This is the insulating body of an outdoor 12 kV drop-out fuse. Live parts are clamped near both ends, and the earthed bracket is clamped between them.

- Clamp centres lie at 0, 147.5 and 302 mm along the axis. Each clamp is a steel saddle, 32 mm high and cut to a 31 mm radius. A rubber-lined strap draws it on with 6.3 kN.
- Insulate each end clamp from the middle one at 12 kV, 50 Hz and 75 kV impulse.
- The air is clean and inland, with sun and rain, from -40 to +45 °C.
- A hookstick pull of 150 N bends the body at the middle clamp with up to 33 N·m.
- Metalwork stands 45 mm from the axis, so stay within 44 mm. Terminals cross both ends, so keep between -35 and +335 mm.
- Mass: 3.8 kg at most.
- Quantity: 20,000 a year.

Weather, voltage and a 6.3 kN squeeze all act on this body for years, and glazed porcelain stands all three. It comes to 1.3 dm³, or about 3.1 kg, which the mass limit allows.

The saddles set the 62 mm core. Bending hardly loads it: 33,000 N·mm / 23,400 mm³ is 1.4 MPa. The clamps need only plain cylinder, but the lower five sheds have little room between theirs. With the first shed at 54 mm, the rounded root of the fifth would end only 0.03 mm below the middle saddle. Fired porcelain can vary by a millimetre or more over this length, so the steel edge could ride up on the root and chip it. The first shed is therefore at 51.5 mm, which leaves at least 2.5 mm between the five and either saddle. The body is turned from an extruded pug, glazed and fired.

The shorter gap between saddle edges is 147.5 - 32 = 115.5 mm. Five sheds at 23 mm pitch take up 105 mm of it; a sixth would need 128 mm. Each shed adds about 14.8 mm of surface, so the path along the glaze is about 190 mm. That suits clean air only, and the impulse rating must be tested.

The sheds are 86 mm across and taper from 13 mm at the root to 5.5 mm at the rim. Corners are rounded to 3.5 mm, because glaze draws thin over sharp edges. The top has a shallow recess.

CAD program (CadQuery, mm):

```python
"""Insulator, upright with its foot at z = 0; the clamp centres lie at z = 24, 171.5 and 326."""

import cadquery as cq

INSULATOR_L = 348
CORE_R = 31
SHED_R, SHED_PITCH, SHEDS, SHED_GROUPS = 43, 23, 5, (51.5, 200)  # rounded roots end at least 2.5 mm from the saddles
SHED_RIM, SHED_ABOVE, SHED_BELOW = 5.5, 7, 6
RECESS_R, RECESS_DEPTH = 19, 4

outline = [(0, 0), (CORE_R, 0)]
for first in SHED_GROUPS:
    for i in range(SHEDS):
        z = first + i * SHED_PITCH
        outline += [
            (CORE_R, z - SHED_BELOW),
            (SHED_R, z - SHED_RIM / 2),
            (SHED_R, z + SHED_RIM / 2),
            (CORE_R, z + SHED_ABOVE),
        ]
outline += [
    (CORE_R, INSULATOR_L),
    (RECESS_R, INSULATOR_L),
    (RECESS_R - RECESS_DEPTH, INSULATOR_L - RECESS_DEPTH),
    (0, INSULATOR_L - RECESS_DEPTH),
    (0, 0),
]

# every corner off the axis is rounded
half = (
    cq.Sketch()
    .polygon(outline)
    .vertices(cq.selectors.BoxSelector((1, -1, -1), (SHED_R + 1, INSULATOR_L + 1, 1)))
    .fillet(3.5)
    .reset()
)

insulator = cq.Workplane("XZ").placeSketch(half).revolve(360, (0, 0, 0), (0, 1, 0))

result = insulator
```
